The head of a chain wrench carries jaw, pawl and folding handle, and locks the chain. Sizes in mm from the jaw pin's axis: x to the handle, y to the chain loop, z along the pin.

- Jaw: 23 wide, root radius 6.5, on a 6 mm spring pin.
- Pawl: 23.6 wide, on a 5 mm spring pin at (2.5, -13.5). Closed, its two tooth faces run from (15.1, -10.5) to (12.5, -3.7), corners R2.5.
- Duplex chain 06B-2: 23.2 over pins, plates 8.2 deep, rollers 6.35, 5.72 between inner plates, strands 10.24 apart. It passes behind the jaw's root, runs free towards -y and holds 4.2 kN towards +y.
- Handle fork: slot 10.2, 15 thick, on a 6 mm dowel along y at (39, 1), reaching 7 ahead of it. Folds 93.5° each way; moment 32 N·m.
- Three disc springs, 12.5 across, 3.0 high free, press on the fork at 2.6.
- Width: 50 at most.
- 20,000 a year.

Two cheeks carry the pins, a bridge joins them, and a tongue takes the fork. In 42CrMo4 this can be drop forged with 5 degrees of draft, then milled, drilled, hardened and chromed.

The cheeks stand 24 mm apart, which guides the chain with 0.4 mm each side, and measure 42.7 mm over all. On the bridge stands one tooth per strand, 4.4 mm wide, so 0.66 mm clear of each inner plate. Its underside slants 20 degrees and forms a vee with the closed pawl. The 4.4 mm throat stops a 6.35 mm roller. The tooth's back slopes at 52 degrees and leads rollers in from the loop. Grooves beside the teeth clear the plates.

The tongue is 10 mm thick, with a 6.2 mm hole for the dowel. A pocket 2.4 mm deep, plus 0.2 mm of play in the fork, brings the disc springs to 2.6 mm. The shoulder stands 11 mm ahead of the dowel, so the fork's corners, at most 10.3 mm out, swing past it.

CAD program (CadQuery, mm):

```python
"""Head."""

from math import cos, radians, sin, tan
import cadquery as cq

STRAND = 10.24
DRAFT = 5
EDGE_R = 1.5
PIN_PLAY = 0.2
HEAD_H, HEAD_FRONT, HEAD_CHIN, SHOULDER, LOBE_R, TRIM_W = 43, -9.5, -4, 28, 5, 4
AXIS_Y, BRIDGE_W, PASSAGE_W, LOBE_ARC = 1, 11, 24, (210, 315)  # the cheeks guide a 06B-2 chain within 0.4 each way
JAW_PIN_D = 6
PAWL_PIN_D = 5
PAWL_AT = (2.5, -13.5)
SWIVEL_X = 39
SWIVEL_D = 6
TONGUE_X, TONGUE_W, TONGUE_R, TONGUE_FLARE, STOCK = 26, 10, 8, 7, 1
TOOTH_W = 4.4  # 0.66 clear of each inner plate of a 06B-2 chain
SEAT_TIP, SEAT_TIP_R, SEAT_ANGLE = (15, -1.3), 0.8, 20  # the seat slants, and so lets go when the pawl is lifted
RAMP_ANGLE, ENTRY_R, BRIDGE_X, BRIDGE_R = 52, 5, 21, 2  # the tooth's back, and the floor of the grooves for the chain's plates
POCKET_D = 12.7
POCKET_DEPTH = 2.4
SPRING_GAP = STRAND - TOOTH_W
SLOPE = tan(radians(DRAFT))
GROOVES = [(-PASSAGE_W / 2, -(STRAND + TOOTH_W) / 2), (-SPRING_GAP / 2, SPRING_GAP / 2), ((STRAND + TOOTH_W) / 2, PASSAGE_W / 2)]


def polar(radius, angle):
    return cq.Vector(radius * cos(radians(angle)), radius * sin(radians(angle)))


def drafted(low, high, reach=25):
    """An outline that spans low to high at the parting line, and narrows by the draft to both sides."""
    lean = reach * SLOPE
    return [(-reach, low + lean), (0, low), (reach, low + lean), (reach, high - lean), (0, high), (-reach, high - lean)]


def head_forging():
    """Cheeks, bridge and tongue, drafted along y from the handle's axis."""
    top, under, lean = AXIS_Y + BRIDGE_W / 2, AXIS_Y - BRIDGE_W / 2, BRIDGE_W / 2 * SLOPE
    lobe_front, lobe_back = (cq.Vector(*PAWL_AT) + polar(LOBE_R, a) for a in LOBE_ARC)
    cheek = (
        cq.Workplane("XY", origin=(0, 0, -HEAD_H / 2))
        .moveTo(lobe_back.x, lobe_back.y)
        .lineTo(lobe_back.x + under - lobe_back.y, under)
        .lineTo(SHOULDER - lean, under)
        .lineTo(SHOULDER, AXIS_Y)
        .lineTo(SHOULDER - lean, top)
        .lineTo(HEAD_FRONT + lean, top)
        .lineTo(HEAD_FRONT, AXIS_Y)
        .lineTo(HEAD_FRONT + (AXIS_Y - HEAD_CHIN) * SLOPE, HEAD_CHIN)
        .lineTo(lobe_front.x, lobe_front.y)
        .threePointArc((PAWL_AT[0], PAWL_AT[1] - LOBE_R), (lobe_back.x, lobe_back.y))
        .close()
        .extrude(HEAD_H)
        .edges("|Z")
        .filter(lambda e: e.Center().y > under - 1 and abs(e.Center().y - AXIS_Y) > 1)
        .fillet(EDGE_R + 0.5)
    )
    sides = (
        cq.Workplane("YZ", origin=(-SWIVEL_X, AXIS_Y, 0))
        .polyline(drafted(-HEAD_H / 2, HEAD_H / 2))
        .close()
        .extrude(2 * SWIVEL_X)
    )
    # the edges round both sides, without the parting line
    head = (
        cheek.intersect(sides)
        .edges()
        .filter(lambda e: abs(e.Center().z) > 1 and abs(e.Center().y - AXIS_Y) > 0.1)
        .fillet(EDGE_R)
    )
    head = head.intersect(cq.Workplane().box(2 * SWIVEL_X, HEAD_H, HEAD_H - TRIM_W * SLOPE))  # the flat band where the flash is trimmed

    eye = cq.Vector(SWIVEL_X, 0) + polar(TONGUE_R, 90 - TONGUE_FLARE)
    flare = eye.y + (eye.x - TONGUE_X) * tan(radians(TONGUE_FLARE))
    tongue = (
        cq.Workplane("XZ", origin=(0, AXIS_Y, 0))
        .moveTo(eye.x, eye.y)
        .lineTo(TONGUE_X, flare)
        .lineTo(TONGUE_X, -flare)
        .lineTo(eye.x, -eye.y)
        .threePointArc((SWIVEL_X + TONGUE_R, 0), (eye.x, eye.y))
        .close()
        .extrude(TONGUE_W / 2 + STOCK, taper=DRAFT)
    )
    return head.union(tongue).union(tongue.mirror("XZ", (0, AXIS_Y, 0)))


def bridge_corners(groove=False):
    """Top, front and bottom corner of the bridge, each with its radius: along a tooth, or along a groove beside it."""
    top, under = AXIS_Y + BRIDGE_W / 2, AXIS_Y - BRIDGE_W / 2
    (x, y), fall = SEAT_TIP, tan(radians(SEAT_ANGLE))
    bottom = ((x + (y - under) / fall, under), 0)
    if groove:
        return [((BRIDGE_X, top), ENTRY_R), ((BRIDGE_X, y - (BRIDGE_X - x) * fall), BRIDGE_R), bottom]
    return [((x + (top - y) / tan(radians(RAMP_ANGLE)), top), ENTRY_R), (SEAT_TIP, SEAT_TIP_R), bottom]


def passage(low, high, groove=False):
    """All that lies in front of the bridge, from low to high."""
    top, front, bottom = (corner for corner, _ in bridge_corners(groove))
    room = (
        cq.Workplane("XY", origin=(0, 0, low))
        .polyline([(-20, -20), (bottom[0], -20), bottom, front, top, (SHOULDER, top[1]), (SHOULDER, 20), (-20, 20)])
        .close()
        .extrude(high - low)
    )
    for (x, y), radius in bridge_corners(groove)[:2]:
        room = room.edges("|Z").edges(cq.selectors.NearestToPointSelector((x, y, (low + high) / 2))).fillet(radius)
    return room


head = head_forging().cut(passage(-PASSAGE_W / 2, PASSAGE_W / 2))
for low, high in GROOVES:
    head = head.cut(passage(low, high, groove=True))
for y in (-1, 1):
    head = head.cut(cq.Workplane().box(30, 4, HEAD_H).translate((TONGUE_X + 15, AXIS_Y + y * (TONGUE_W / 2 + 2), 0)))
head = (
    head.copyWorkplane(cq.Workplane("XY", origin=(0, 0, HEAD_H / 2)))
    .pushPoints([(0, 0)])
    .hole(JAW_PIN_D)
    .pushPoints([PAWL_AT])
    .hole(PAWL_PIN_D)
)
head = (
    head.copyWorkplane(cq.Workplane("ZX", origin=(SWIVEL_X, AXIS_Y + TONGUE_W / 2, 0)))
    .pushPoints([(0, 0)])
    .cboreHole(SWIVEL_D + PIN_PLAY, POCKET_D, POCKET_DEPTH)
)

result = head
```
